Background: a curved door turns 94 degrees about a robot's vertical axis. This part joins the door's foot to its shaft; 1,500 a year. Datum: the shaft flange's top. Angles run from the shut door's middle, positive as it opens.

- Shaft: 12 mm pilot, four M4 threads at radius 14; flange 40 mm across.
- Door: inner radius 189.5, four M3 screws, radial, 5 mm up, at ±14 and ±42 degrees. Stay within ±48 degrees there.
- Proximity switches 1.5 mm below the datum, radius 110, must face metal: one at -39 degrees when shut, one at 55 when open.
- A lock bolt, 8 mm, rises at radius 145, -32.86 degrees, and must block opening.
- Rubber stops, 24 mm, at radius 125, -50.6 and 66.6 degrees.
- With y pointing away from the door, fixed flanges fill |x| 133 to 136 for |y| up to 72, and posts |x| 136 to 156 for |y| 50 to 70 (radius up to 171).
- Load: 100 N sideways at radius 195.

The fixed posts decide the shape. A spoke in the middle of the door would end at 94 degrees, having run into the post that stands near 68. Set at -39 degrees, it ends at 55 and passes the nearest flange by 6 mm. It also covers each proximity switch at its end of travel. The rim runs outside the posts, from radius 175 to 189.5.

It is laser cut from 10 mm 5052-H32 plate, drilled and tapped, and anodised. The middle hole is cut undersize and reamed to 12 H7, for the shaft's 11.97 mm pilot. The thickness leaves 3.5 mm of metal above and below the radial M3 threads.

The spoke is 22 mm wide, so its flank stops 0.5 mm from the lock bolt. The weakest place is the rim beside the spoke. With the 100 N at the rim's far end, at a lever of about 165 mm, it sees 16,500 / (10 x 14.5² / 6) = 47 MPa. The spoke's roots are rounded by 8 mm.

The part in FreeCAD (millimetres):

```python
"""Door arm. One spoke, set to the side so that it clears the posts, and a rim inside the door.

z is measured from the floor: the datum, the shaft flange's top, lies at z = 494 (ARM_Z). The shut door faces -y.
"""

import math
import FreeCAD as App
import Part
from FreeCAD import Vector

UP = Vector(0, 0, 1)
CLEAR = {3: 3.4, 4: 4.5, 5: 5.5, 6: 6.6}  # clearance holes, ISO 273 medium
PITCH = {3: 0.5, 4: 0.7, 5: 0.8, 6: 1, 8: 1, 12: 1, 16: 1}  # M8, M12 and M16 are fine threads
DOOR_T = 3.5
DOOR_ANGLE = 48
DOOR_SCREW_ANGLES = (-42, -14, 14, 42)
DOOR_FOOT_R = 193
ARM_Z, ARM_T, ARM_RIM_R, ARM_HUB_R, SPOKE_ANGLE, SPOKE_W, ARM_SCREW_R = 494, 10, 175, 30, -39, 22, 14
SHAFT_PILOT_D = 12


def polar(r, angle):
    return r * math.cos(math.radians(angle)), r * math.sin(math.radians(angle))


def from_door(r, angle):
    """A place in plan, by its angle from the middle of the shut door."""
    return polar(r, angle - 90)


def circle_of(r, count, start=0.0):
    return [polar(r, start + k * 360 / count) for k in range(count)]


def round_holes(shape, points, d):
    return shape.cut([Part.makeCylinder(d / 2, ARM_T + 2, Vector(x, y, ARM_Z - 1)) for x, y in points])


def tapped_holes(shape, places, d, depth):
    """Blind threads with the core drilled on by three pitches."""
    for point, direction in places:
        shape = shape.cut(Part.makeCylinder(d / 2, depth, point, -direction))
        shape = shape.cut(Part.makeCylinder((d - PITCH[d]) / 2, depth + 3 * PITCH[d], point, -direction))
    return shape


def door_screws(r):
    return [(Vector(*from_door(r, a), ARM_Z + ARM_T / 2), Vector(*from_door(1, a), 0)) for a in DOOR_SCREW_ANGLES]


ARM_SCREWS = circle_of(ARM_SCREW_R, 4, 45)
ARM_THREAD = 10

base = Vector(0, 0, ARM_Z)

# rim
rim = Part.makeCylinder(DOOR_FOOT_R - DOOR_T, ARM_T, base, UP, 2 * DOOR_ANGLE)
rim = rim.rotated(base, UP, -90 - DOOR_ANGLE)
rim = rim.cut(Part.makeCylinder(ARM_RIM_R, ARM_T + 2, base - UP))

# hub, with its seam inside the spoke
hub = Part.makeCylinder(ARM_HUB_R, ARM_T, base).rotated(base, UP, SPOKE_ANGLE - 90)

# spoke
spoke = Part.makeBox(SPOKE_W, ARM_RIM_R + 2, ARM_T, Vector(-SPOKE_W / 2, -ARM_RIM_R - 2, ARM_Z))
spoke = spoke.rotated(base, UP, SPOKE_ANGLE)

arm = rim.multiFuse([hub, spoke]).removeSplitter()

# upright edges at both ends of the spoke
to_spoke = App.Rotation(UP, -SPOKE_ANGLE)
roots = []
for e in arm.Edges:
    p = e.CenterOfMass
    if (e.BoundBox.ZLength > ARM_T / 2
            and abs(to_spoke.multVec(p).x) < SPOKE_W / 2 + 0.1
            and p.y < -1
            and math.hypot(p.x, p.y) < ARM_RIM_R + 1):
        roots.append(e)
arm = arm.makeFillet(8, roots)

arm = round_holes(arm, [(0, 0)], SHAFT_PILOT_D)
arm = round_holes(arm, ARM_SCREWS, CLEAR[4])
arm = tapped_holes(arm, door_screws(DOOR_FOOT_R - DOOR_T), 3, ARM_THREAD)

result = arm
Part.show(result)
```
